An indoor robot drives through two wheels, each on a rocking arm. Empty, it has little grip to spare, so ballast is hung on each arm behind the wheel.

- Datum: midway between two M8 threads in the arm's flat outer face, one 22 mm above and one 22 mm below.
- The wheel's axis is 125 mm ahead and 33 mm down; its tyre has a radius of 75 mm and runs beside the ballast.
- The arm swings 4° each way about a pivot 225 mm ahead and 2 mm up. Its front end stands on a caster, whose swivel axis is 470 mm ahead. A steel ceiling lies 73 mm up.
- The stack may stand 30 mm out from the arm.
- Aim: at least 1.3 kg on each arm, in equal pieces that a fitter can add or leave off.
- Number: 900 a year, at three to an arm.

Ballast should be dense, cheap and flat. S235 plate, 10 mm thick and laser cut, gives three plates in the 30 mm allowed.

Each plate measures 76 x 84 mm and weighs 0.48 kg, so three make 1.45 kg. The front edge stops 87 mm behind the wheel's axis, 12 mm clear of the tyre. At full upward swing the top rear corner still has about 13 mm to the ceiling.

The two holes are 10 mm for M8 screws. That play lets three plates line up on long screws without drilling in a jig. Corners of 8 mm radius are kinder to hands, and zinc plating is enough indoors.

Hung behind the axle, the ballast also levers load off the front caster. The gain is modest and costs only flat plate.

CAD program (build123d, mm):

```python
"""Traction plate. The origin is in the middle of its thickness, 5 mm out from the arm's face for the innermost plate; y points to the rear and z up."""

from build123d import *

X = Vector(1, 0, 0)
Y = Vector(0, 1, 0)
CUT = Mode.SUBTRACT
ARM_T = 10
WEIGHT_PITCH = 44


def on(point, way):
    """A place with its z along way."""
    way = Vector(way)
    return Plane(Vector(point), x_dir=Y.cross(way) if abs(way.X) > 0.5 else X, z_dir=way).location


def pm(v):
    return -v, v


def rods(d, starts, way, length, mode=Mode.ADD):
    """Cylinders that run from each start along way."""
    with Locations([on(p, way) for p in starts]):
        Cylinder(d / 2, length, align=(Align.CENTER, Align.CENTER, Align.MIN), mode=mode)


def holes(d, starts, way, depth):
    rods(d, starts, way, depth, CUT)


def windows(centres, w, h, radius=0):
    """Like rectangles, with round corners if a radius is given."""
    with BuildSketch() as sketch:
        with Locations(list(centres)):
            if 2 * radius >= min(w, h):
                SlotOverall(max(w, h), min(w, h), rotation=90 * (h > w))
            elif radius:
                RectangleRounded(w, h, radius)
            else:
                Rectangle(w, h)
    return sketch.sketch


def rect(us, vs, radius=0):
    return windows([(sum(us) / 2, sum(vs) / 2)], abs(us[1] - us[0]), abs(vs[1] - vs[0]), radius)


def prism(axis, sketch, limits, mode=Mode.ADD):
    """Extrudes a sketch between two limits. Along X it is drawn in (y, z), along Y in (x, z), along Z in (x, y)."""
    low, high = sorted(limits)
    plane = Plane.YZ.offset(low) if axis == X else Plane.XZ.offset(-low) if axis == Y else Plane.XY.offset(low)
    extrude(plane * sketch, high - low, dir=axis, mode=mode)


with BuildPart() as plate:
    prism(X, rect(pm(38), pm(42), 8), pm(ARM_T / 2))
    holes(10, [(-ARM_T, 0, z) for z in pm(WEIGHT_PITCH / 2)], X, 2 * ARM_T)

result = plate.part
```
